The upper half of a toy quadcopter's body covers the electronics and clamps four drive units. Datum: the seam plane and the body's centre; the arms lie on the diagonals.

- Lower shell's rim: 39.5 mm from the centre between arms, 15 mm across an arm at 95 mm. Pods are 14 mm in radius about rotor axes at 116.7 mm, with an 8.5 mm lobe centred 14 mm inboard.
- Its screw posts, 61 and 90 mm along each arm, end 10.8 and 5.8 mm up, with 4.1 mm recesses 0.7 deep. 1.7 mm screws come from below.
- Each drive plate lies 0.4 mm below the seam, with screw holes 3.8 mm inboard of the rotor axis and 7.3 mm to either side.
- Motors: 8.5 mm across, 13 mm inboard, tops at 11 mm, 4 W of heat at peak. They may rise 0.5 mm.
- A 4 mm sleeve turns on each rotor axis; blades sweep 21 mm up.
- Guards need outward slots, 14 × 4 mm less draft.
- Each rotor lifts 0.75 N.
- 200,000 a year; straight-pull mould.

This piece is all surface, so its wall decides its weight. I mould it in ABS with a 1 mm wall. A dome 23 mm high runs down into the arms, which makes the shell stiff by its curve.

The mould opens upward only. Each motor cap therefore has five vents, 2.2 mm wide, that are open to the top, and the guard slots are cored from below. Two ribs in each cap end 0.4 mm over the motor and keep it from climbing out of its seat.

Bosses hang down to the lower shell's posts and enter their recesses, which lines up the halves. Two more in each pod press on the drive plate, so its screws tie the drive to this shell as well. All have 1.3 mm pilot holes for thread-forming screws. A 5.2 mm hole clears the turning sleeve by 0.6 mm all round.

Four tabs reach 3.2 mm below the seam and take the gates, so no gate marks the visible dome.

The part in CadQuery (millimetres):

```python
"""Upper shell."""

import math
import cadquery as cq

ROTOR_SQUARE = 165
ROTOR_AT = ROTOR_SQUARE / math.sqrt(2)
ARM_ANGLES = (-45, 45, 135, 225)  # front right, rear right, rear left, front left
WALL = 1
DOME = 23  # above the seam, at the centre
WAIST = 39.5  # from the centre to the rim between two arms
ARM_AT, ARM_WIDTH, ARM_TOP = 95, 14.4, 11.2  # the arm where it meets its pod
ARM_END, ARM_FLARE = 104, 2.2  # inside the pod; the arm widens by this much a side to blend into it
CROWN = 45  # how far the dome's rounding reaches along the ridge
WAIST_FLAT = 13  # half the straight stretch of the rim at the waist
LEAN = 1  # each half is widest this far beyond the seam, which gives its draft
POD = (14, 8.5, -14)
POD_TOP, POD_EDGE, POD_BLEND = 8, 3.6, 1.5
CAP_AT, CAP_D, CAP_TOP = -14, 13.8, 15
CAP_VENTS, VENT_WIDTH, VENT_LOW = 5, 2.2, 11
GUARD_SLOT = (14, 4)
NECK_HOLE, MOTOR_STOP = 5.2, 0.4  # round the sleeve; over the motor
PILOT = 1.35
BOSS_D = 3.7
SHELL_SCREWS = ((61, 10.8), (90, 5.8))  # along, height at which the two bosses meet
SPIGOT = 0.7
RIB = 1
TAB_AT, TAB = (20.5, 35.8), (0.95, 3.6, 3.2)  # the upper shell's gate tabs: thick, wide, long
MOTOR_LENGTH = 20
MOTOR_FACE = -9
CARRIER_Z, CARRIER_PLATE, CARRIER_SCREWS = -1.5, 1.1, ((-3.8, 7.3), (-3.8, -7.3))  # these screws tie both shells together through the carrier
ARMS = [cq.Location((0, 0, 0), (0, 0, 1), angle) for angle in ARM_ANGLES]
PODS = [arm * cq.Location((ROTOR_AT, 0, 0)) for arm in ARMS]


def ridge(centre, at_pod, along):
    """Height of an arm's ridge: round over the centre, running out straight toward the pod."""
    return centre - (centre - at_pod) * (math.hypot(along, CROWN) - CROWN) / (math.hypot(ARM_AT, CROWN) - CROWN)


def rim(spread):
    """The rim between two arms is a hyperbola, along x across = constant, flattened at the waist and flared at the pod. spread is along^2 - across^2."""
    arm, waist = ARM_AT * ARM_WIDTH / 2, WAIST**2 / 2
    return arm + (waist - arm) * math.exp(-((spread / (2 * WAIST * WAIST_FLAT)) ** 2)) + ARM_FLARE * ARM_END * (spread / ARM_END**2) ** 10


def hull(inset=0):
    """Dome with the arms: one patch of elliptical sections from ridge to rim, mirrored and repeated."""
    def height(p):
        return LEAN + ridge(DOME, ARM_TOP, math.hypot(p.x, p.y))

    def level(p):
        return (p.x * p.y / rim(p.x**2 - p.y**2)) ** 2 + (p.z / height(p)) ** 2

    steps = [cq.Vector(0.01, 0, 0), cq.Vector(0, 0.01, 0), cq.Vector(0, 0, 0.01)]
    sections = []
    for i in range(25):
        top = cq.Vector(ARM_END * i / 24, 0, 0)
        spread = top.x * (top.x + 60) * ARM_END / (ARM_END + 60)
        along = math.sqrt((spread + math.hypot(spread, 2 * rim(spread))) / 2)
        sections.append([])
        for j in range(13):
            p = top + (cq.Vector(along, rim(spread) / along, 0) - top) * math.sin(math.pi * j / 24)
            p = p + cq.Vector(0, 0, height(p) * math.sqrt(1 - level(p)) if j < 12 else 0)
            normal = cq.Vector(*(level(p + d) - level(p - d) for d in steps)).normalized()
            p = p - normal * inset
            sections[-1].append(cq.Vector(ARM_END if i == 24 else p.x, p.y, p.z - LEAN))
    patch = cq.Face.makeSplineApprox(sections, tol=0.005, minDeg=3, maxDeg=5)
    flanks = [patch, patch.mirror("XZ")]
    corner = sections[-1][-1]
    chord = cq.Edge.makeLine(corner, cq.Vector(ARM_END, -corner.y, -LEAN))
    ends = [cq.Workplane(obj=flank).edges(">X").val() for flank in flanks]
    tip = cq.Face.makeFromWires(cq.Wire.assembleEdges([chord, *ends]))
    outline = [chord, *(cq.Workplane(obj=flank).edges("<Z").val() for flank in flanks)]
    base = cq.Face.makeFromWires(cq.Wire.assembleEdges([edge.moved(arm) for arm in ARMS for edge in outline]))
    faces = [base, *(face.moved(arm) for arm in ARMS for face in (*flanks, tip))]
    return cq.Workplane(obj=cq.Solid.makeSolid(cq.Shell.makeShell(faces)))


def pod_top(inset):
    r, lobe, at = POD[0] - inset, POD[1] - inset, POD[2]
    nx = (r - lobe) / at
    ny = math.sqrt(1 - nx * nx)
    return (
        cq.Workplane("XY")
        .moveTo(r * nx, -r * ny)
        .threePointArc((r, 0), (r * nx, r * ny))
        .lineTo(at + lobe * nx, lobe * ny)
        .threePointArc((at - lobe, 0), (at + lobe * nx, -lobe * ny))
        .close()
        .extrude(POD_TOP - inset, taper=2)
        .faces(">Z")
        .edges()
        .fillet(POD_EDGE - inset)
    )


def motor_cap(inset):
    cone = cq.Solid.makeCone(CAP_D / 2 - inset, CAP_D / 2 - 0.3 - inset, CAP_TOP - inset, cq.Vector(CAP_AT, 0, 0))
    return cq.Workplane(obj=cone).faces(">Z").edges().fillet(1.2 - inset)


def upper_skin(inset=0):
    below = cq.Workplane("XY").rect(2 * ARM_END, 2 * ARM_END).extrude(-2 * LEAN)
    pods = at_each(PODS, pod_top(inset))
    skin = hull(inset).cut(below).union(pods)
    if not inset:
        pod_solids = cq.Compound.makeCompound(pods.vals())
        pod_edges = cq.Compound.makeCompound(pods.edges().vals())

        def joint(edge):
            """Whether an arm meets its pod here: on the pod's surface, but not on one of its own edges."""
            p = edge.positionAt(0.5)
            middle = cq.Vertex.makeVertex(p.x, p.y, p.z)
            return p.z > WALL and middle.distance(pod_solids) < 0.01 and middle.distance(pod_edges) > 0.01

        skin = skin.edges().filter(joint).fillet(POD_BLEND)
    return skin.union(at_each(PODS, motor_cap(inset)))


def four_ways(shape):
    ways = (shape, shape.mirror("YZ"), shape.rotate((0, 0, 0), (0, 0, 1), 180), shape.mirror("XZ"))
    return cq.Workplane("XY").newObject([way.val() for way in ways])


def post(d, low, high, draft=0.6):
    """A round boss, pin or hole, d across at its top, that widens downward by its draft."""
    foot = d / 2 + (high - low) * math.tan(math.radians(draft))
    return cq.Workplane(obj=cq.Solid.makeCone(foot, d / 2, high - low, cq.Vector(0, 0, low)))


def block(x, y, z, draft=0.6):
    """A rib, pad or window between those limits that narrows from z[0] toward z[1]."""
    plane = cq.Plane((sum(x) / 2, sum(y) / 2, z[0]), (1, 0, 0), (0, 0, z[1] - z[0]))
    return cq.Workplane(plane).rect(abs(x[1] - x[0]), abs(y[1] - y[0])).extrude(abs(z[1] - z[0]), taper=draft)


def pilot(mouth, floor):
    """The cored hole for a tapping screw; it widens toward its mouth."""
    return post(PILOT - 0.05, mouth, floor)


def about(middle, width):
    return middle - width / 2, middle + width / 2


def at_each(places, *shapes):
    return cq.Workplane("XY").newObject([shape.val().moved(place) for place in places for shape in shapes])


def cap_vents():
    half = VENT_WIDTH / 2
    vent = (
        cq.Workplane("YZ", origin=(CAP_D / 2 - 1.9, 0, 0))
        .polyline([(0, VENT_LOW), (half, VENT_LOW + half), (half + 0.1, CAP_TOP + 1), (-half - 0.1, CAP_TOP + 1), (-half, VENT_LOW + half)])  # open to the top
        .close()
        .extrude(2.4)
    )
    return at_each(PODS, *(vent.rotate((0, 0, 0), (0, 0, 1), 360 * k / CAP_VENTS).translate((CAP_AT, 0, 0)) for k in range(CAP_VENTS)))


def guard_slots():
    return at_each(PODS, block((POD[0] - 5, POD[0] + 2), about(0, GUARD_SLOT[0]), (-0.5, GUARD_SLOT[1]), 2))


room = upper_skin(WALL)
for along, meet in SHELL_SCREWS:
    room = room.cut(at_each(ARMS, post(BOSS_D + 0.2, meet - SPIGOT, DOME, -0.6).translate((along, 0, 0))))
room = room.cut(four_ways(block(about(TAB_AT[0], TAB[0] + 0.3), (TAB_AT[1] - TAB[1] / 2 - 0.2, WAIST + 6), (DOME * 0.7, 0))))
stop = block((3.4, CAP_D / 2), about(0, RIB + 0.1), (CAP_TOP, MOTOR_FACE + MOTOR_LENGTH + MOTOR_STOP))  # two ribs in each cap keep the motor in mesh
room = room.cut(at_each(PODS, *(stop.rotate((0, 0, 0), (0, 0, 1), side * 180 / CAP_VENTS).translate((CAP_AT, 0, 0)) for side in (-1, 1))))
ties = [
    block((math.hypot(x, y) + 1, POD[0] + 1), about(0, RIB + 0.1), (POD_TOP, 0.5)).rotate((0, 0, 0), (0, 0, 1), math.degrees(math.atan2(y, x)))
    for x, y in CARRIER_SCREWS
]
room = room.cut(at_each(PODS, *ties))

shell = upper_skin().cut(room)
shell = shell.union(four_ways(block(about(TAB_AT[0], TAB[0]), about(TAB_AT[1], TAB[1]), (0.5, -TAB[2]), 0)))
plate = CARRIER_Z + CARRIER_PLATE  # two bosses in each pod bear on the carrier and take its screws
shell = shell.union(at_each(PODS, *(post(BOSS_D + 0.2, plate, POD_TOP - WALL / 2, -0.6).translate((x, y, 0)) for x, y in CARRIER_SCREWS)))
shell = shell.cut(at_each(PODS, *(pilot(plate - 1, POD_TOP - WALL - 0.1).translate((x, y, 0)) for x, y in CARRIER_SCREWS)))
for along, meet in SHELL_SCREWS:
    shell = shell.cut(at_each(ARMS, pilot(meet - 1, ridge(DOME, ARM_TOP, along) - WALL - 0.1).translate((along, 0, 0))))
neck = cq.Workplane("XY", origin=(0, 0, POD_TOP - 2)).circle(NECK_HOLE / 2).extrude(3)
shell = shell.cut(cap_vents()).cut(guard_slots()).cut(at_each(PODS, neck))

result = shell
```
